Inside the rubber head of an oval vacuum cup we need a stiffener that spreads the connector's pull along the head.

Measure from the middle of its top face, x lengthways. The connector's 17 mm shoulder seats there. Its M12 x 1 stem points down, with a 1.5 mm undercut below the shoulder and full thread to 6 mm depth, and is tightened to 10 N m. The head is an oval of 113 x 42 mm; leave 2 mm of rubber round the edge. In the middle you may go 6 mm deep.

During moulding, four 7.2 mm pins at x = ±29.3, y = ±8 carry the part from below and must set its angle. No hole may open there.

The connector pulls up with 355 N. Each half of the rubber's reaction acts about 30 mm from the middle. Side loads add 7.1 N m at the shoulder, at other moments. Limit: 30 g. Quantity: 12,000 a year.

Bending sets the thickness. Half the pull, 178 N, acts about 25 mm from the centre of its half of the shoulder's contact ring: 4.4 N m. At 34 mm wide and 3 mm thick, the section through the 12 mm bore has 33 mm³ and sees about 135 MPa. The side load gives less, 3.6 N m a side or 108 MPa. Aluminium 5052-H32 yields near 190 MPa and keeps the part at about 23 g; steel of this shape would weigh 66 g.

It is stamped from strip, then tapped. The undercut would leave only 1.5 turns in a flat plate, so a collar is drawn 2.5 mm down, which makes four turns.

Holes of 11 and 14 mm let rubber key through, with webs of at least 4.5 mm for clean piercing. Two pegs, 3 mm across and 1.2 mm high, are half-sheared over two opposite pins. They set the angle and leave no hole.

The model, in FreeCAD:

```python
"""Reinforcing plate. The origin is the middle of its flat underside; the top face, from which the brief measures, is at z = 3."""

import FreeCAD as App
import Part
from FreeCAD import Vector

PIN_X = 29.3
PIN_Y = 8
PLATE_L, PLATE_W, PLATE_T = 107, 34, 3  # leaves 3 mm of rubber at the head's ends and 4 mm at its sides
KEY_HOLES = ((18.5, 11), (42, 14))  # x and diameter of the holes that the rubber keys into
BOSS_BORE, BOSS_H, BOSS_MOUTH_D = 11, 2.5, 12.6  # a collar drawn down and tapped for the stem
PEG_D, PEG_H = 3, 1.2  # half-sheared pegs, which clock the plate on the mould's pins and leave no hole through it
PEGS = ((PIN_X, PIN_Y), (-PIN_X, -PIN_Y))
STEM_D = 12


def make_reinforcing_plate():
    r = PLATE_W / 2
    x_end = PLATE_L / 2 - r
    outline = Part.Wire([
        Part.LineSegment(Vector(-x_end, -r, 0), Vector(x_end, -r, 0)).toShape(),
        Part.Arc(Vector(x_end, -r, 0), Vector(PLATE_L / 2, 0, 0), Vector(x_end, r, 0)).toShape(),
        Part.LineSegment(Vector(x_end, r, 0), Vector(-x_end, r, 0)).toShape(),
        Part.Arc(Vector(-x_end, r, 0), Vector(-PLATE_L / 2, 0, 0), Vector(-x_end, -r, 0)).toShape(),
    ])
    plate = Part.Face(outline).extrude(Vector(0, 0, PLATE_T))
    for x, diameter in KEY_HOLES:
        for side in (-1, 1):
            plate = plate.cut(Part.makeCylinder(diameter / 2, PLATE_T + 2, Vector(side * x, 0, -1)))

    # Collar with the thread for the stem, and a lead-in
    plate = plate.fuse(Part.makeCylinder((BOSS_BORE + PLATE_T) / 2, BOSS_H, Vector(0, 0, -BOSS_H)))
    plate = plate.cut(Part.makeCylinder(STEM_D / 2, BOSS_H + PLATE_T + 2, Vector(0, 0, -BOSS_H - 1)))
    mouth_r = BOSS_MOUTH_D / 2
    plate = plate.cut(Part.makeCone(0, mouth_r, mouth_r, Vector(0, 0, PLATE_T - mouth_r)))

    # Pegs below, and their pits above
    for x, y in PEGS:
        plate = plate.fuse(Part.makeCylinder(PEG_D / 2, PEG_H, Vector(x, y, -PEG_H)))
        plate = plate.cut(Part.makeCylinder(PEG_D / 2, PEG_H, Vector(x, y, PLATE_T - PEG_H)))
    return plate.removeSplitter()


result = make_reinforcing_plate()
Part.show(result)
```
